At the nose of our 1/10-scale racing car, the two lower front arms swing on 3 mm steel pins. I'd like a part that ties the front ends of these pins together, so that a knock on one wheel is shared by both, and that keeps the arms from sliding forward.

The pins are parallel, 50 mm apart, and are put in from the front, and their M3 thread-forming tips screw into nylon behind the arms; their button heads, 5.7 mm across, bear on your part. Behind it lies the flat front face of a nylon block, 41 mm wide, which is the datum. The arms' front faces are 0.3 mm behind that datum. The bumper's skid runs 4.5 mm below the line between the pins.

A 45 N knock at the wheel becomes up to 180 N sideways at a pin. Stones and grit hit this area. 20 a year.

The job is a pull or push of 180 N between two pins, so a flat bar does it. I laser-cut it from 2 mm aluminium, which resists grit without a coating, and ream the holes to 3.2 mm so that the pins slide through.

The skid below limits the width: 4.4 mm from the pin line to the edge just clears it, which makes the bar 8.8 mm wide with round ends. Beside a hole 5.6 x 2 = 11.2 mm² remain, so 180 N gives 16 MPa. The pin presses on its hole with 180/(3 x 2) = 30 MPa. Both are low for 6061-T6.

The bar lies flat against the nylon block, and its ends stand in front of the arms, which keep their 0.3 mm of play only if the pins are not tightened. The heads bear 4.5 mm outside the block's edges, where nothing backs the bar. With 41 mm between those edges, a pull of about 140 N from each pin bends the bar's tips back by 0.3 mm, onto the arms. An M3 screw pulls that hard at 0.2 x 3 x 140 = 84 N mm, less than a normal tightening. So turn each pin in only until its head touches the bar; the thread it forms in the nylon keeps it there.

The part in build123d (millimetres):

```python
"""Tie bar."""

import math
from build123d import *

PIN_HOLE = 3.2
FRONT_PIVOT = (25, 8)
TIE_BAR_THICK = 2


def toward(start, length, angle):
    return start[0] + length * math.cos(math.radians(angle)), start[1] + length * math.sin(math.radians(angle))


ADD = Mode.ADD
CUT = Mode.SUBTRACT
HERE = Location()
X, Y, Z = Vector(1, 0, 0), Vector(0, 1, 0), Vector(0, 0, 1)


def both(*places):
    """The places, then their mirror images in reverse."""
    return [*places, *((-p[0], *p[1:]) for p in reversed(places))]


def discs(d, *places):
    return [Pos(*p) * Face(Wire.make_circle(d / 2)) for p in places or [(0, 0)]]


def hull(*circles):
    """The outline stretched round circles (u, v, radius), given anticlockwise."""
    pairs = list(zip(circles, circles[1:] + circles[:1]))
    normals = [math.degrees(math.atan2(b[1] - a[1], b[0] - a[0]) - math.acos((a[2] - b[2]) / math.dist(a[:2], b[:2]))) for a, b in pairs]
    edges = []
    for k, (a, b) in enumerate(pairs):
        start, sweep_angle = normals[k - 1], (normals[k] - normals[k - 1]) % 360
        edges.append(Edge.make_three_point_arc(*(toward(a, a[2], start + sweep_angle * t) for t in (0, 0.5, 1))))
        edges.append(Edge.make_line(toward(a, a[2], normals[k]), toward(b, b[2], normals[k])))
    return Face(Wire(edges))


def pad(sketch, axis, start, end, mode=ADD, at=HERE):
    """Extrudes sketches along an axis. They are drawn in (y, z) for x, in (x, z) for y and in (x, y) for z."""
    plane, way = {"x": (Plane.YZ, X), "y": (Plane.XZ, Y), "z": (Plane.XY, Z)}[axis]
    faces = [at * Pos(way * min(start, end)) * plane.location * f for f in (sketch if isinstance(sketch, list) else [sketch])]
    return extrude(faces, abs(end - start), dir=turned(at, way), mode=mode)


def turned(place, way):
    return (place * Pos(way)).position - place.position


with BuildPart() as bar:
    pad(hull(*both((FRONT_PIVOT[0], 0, 4.4))), "z", 0, TIE_BAR_THICK)
    pad(discs(PIN_HOLE, *both((FRONT_PIVOT[0], 0))), "z", 0, TIE_BAR_THICK, CUT)

result = bar.part
```
